- Last gear of a robot's wheel drive; it turns the axle.
- Ratio 52 to 12 at 32 mm between axes. The mating pinion is acetal: module 1, 12 teeth, 20°, profile shift +0.35.
- Datum: the inboard face of the axle's bearing, with distances inboard. The pinion's teeth run from 1 to 9.
- The bearing's inner ring is 12.5 across, and only that ring may be touched.
- Axle: 8 mm, with a knurl 8.08 across, and an 11 mm collar whose face is at 8.0.
- Another gear's rim turns past the axle from 9 inboard.
- Torque at the wheel: 1 N m for long, 2.1 N m at most, in both directions.
- Greased, in a closed case.
- Two per robot, 600 a year.

The pinion's +0.35 shift keeps its 12 teeth from being undercut. This gear takes -0.35, so the 32 mm centre distance stays standard. It has 52 teeth of module 1 and is 53.3 mm across.

The teeth are 6.8 mm wide and lie wholly within the pinion's 8 mm. A 12 mm hub, 1.2 mm long, bears on the bearing's inner ring and keeps the teeth off the outer one. Together they fill the 8 mm up to the axle's collar.

At 2.1 N m the teeth carry 2.1 / 0.026 = 81 N, which is light for steel. The bore decides the material: the gear is pressed on a knurl and must hold both ways without a key, which C45 does in this short length. A 0.4 mm lead-in starts the press.

The blank is turned and reamed, then hobbed on its bore so that the teeth run true. Blackening protects it until it is greased.

CAD program (build123d, mm):

```python
"""Wheel gear. The bearing's inboard face, the brief's datum, lies at z = 16.5 (CASE_DEEP), and inboard is toward -z."""

from math import acos, cos, degrees, pi, radians, sin, tan
from build123d import *

SIDES = (1, -1)
CASE_DEEP = 16.5
STAGES = ((1, 12, 52), (1, 12, 50), (0.8, 10, 55))  # module, pinion, wheel, from the axle to the motor: 99.3 to 1
SHIFT = 0.35
WHEEL_GEAR_HUB = 12
WHEEL_GEAR_Z = (8.5, 15.3)
AXLE_D = 8


def polar(r, angle, about=(0, 0)):
    return about[0] + r * cos(radians(angle)), about[1] + r * sin(radians(angle))


def rod(d, z0, z1):
    return Solid.make_cylinder(d / 2, abs(z1 - z0), Plane((0, 0, min(z0, z1))))


def lead_in(d, mouth, way, size=0.5):
    return Solid.make_cone(d / 2 + size, d / 2, size, Plane((0, 0, mouth), z_dir=(0, 0, way)))


BACKLASH = 0.12  # of the module, off each gear's tooth


def teeth(module, count, shift=0):
    """An involute spur gear, 20 degrees, with a tooth on +x."""
    pitch, pressure = module * count / 2, radians(20)
    base, tip, root = pitch * cos(pressure), pitch + module * (1 + shift), pitch - module * (1.25 - shift)
    roll = lambda r: tan(acos(base / r)) - acos(base / r)
    half = lambda r: degrees((pi / 2 + 2 * shift * tan(pressure) - BACKLASH) / count + roll(pitch) - roll(max(r, base)))
    low, step, edges = max(base, root), 360 / count, []
    flank = (low, (low + tip) / 2, tip)
    for k in range(count):
        for s in SIDES:
            edges.append(Edge.make_three_point_arc(*(polar(r, k * step + s * half(r)) for r in flank)))
            if low > root:
                edges.append(Edge.make_line(*(polar(r, k * step + s * half(r)) for r in (root, low))))
        edges.append(Edge.make_three_point_arc(*(polar(tip, k * step + s * half(tip)) for s in (-1, 0, 1))))
        edges.append(Edge.make_three_point_arc(*(polar(root, k * step + a) for a in (half(low), step / 2, step - half(low)))))
    face = Face(Wire.combine(edges)[0])
    return face if face.normal_at().Z > 0 else -face


module, _, count = STAGES[0]
with BuildPart() as gear:
    extrude(Pos(0, 0, WHEEL_GEAR_Z[0]) * teeth(module, count, -SHIFT), WHEEL_GEAR_Z[1] - WHEEL_GEAR_Z[0])
    add(rod(WHEEL_GEAR_HUB, WHEEL_GEAR_Z[1], CASE_DEEP))
    add(rod(AXLE_D, 0, CASE_DEEP), mode=Mode.SUBTRACT)
    add(lead_in(AXLE_D, WHEEL_GEAR_Z[0], 1, 0.4), mode=Mode.SUBTRACT)

result = gear.part
```
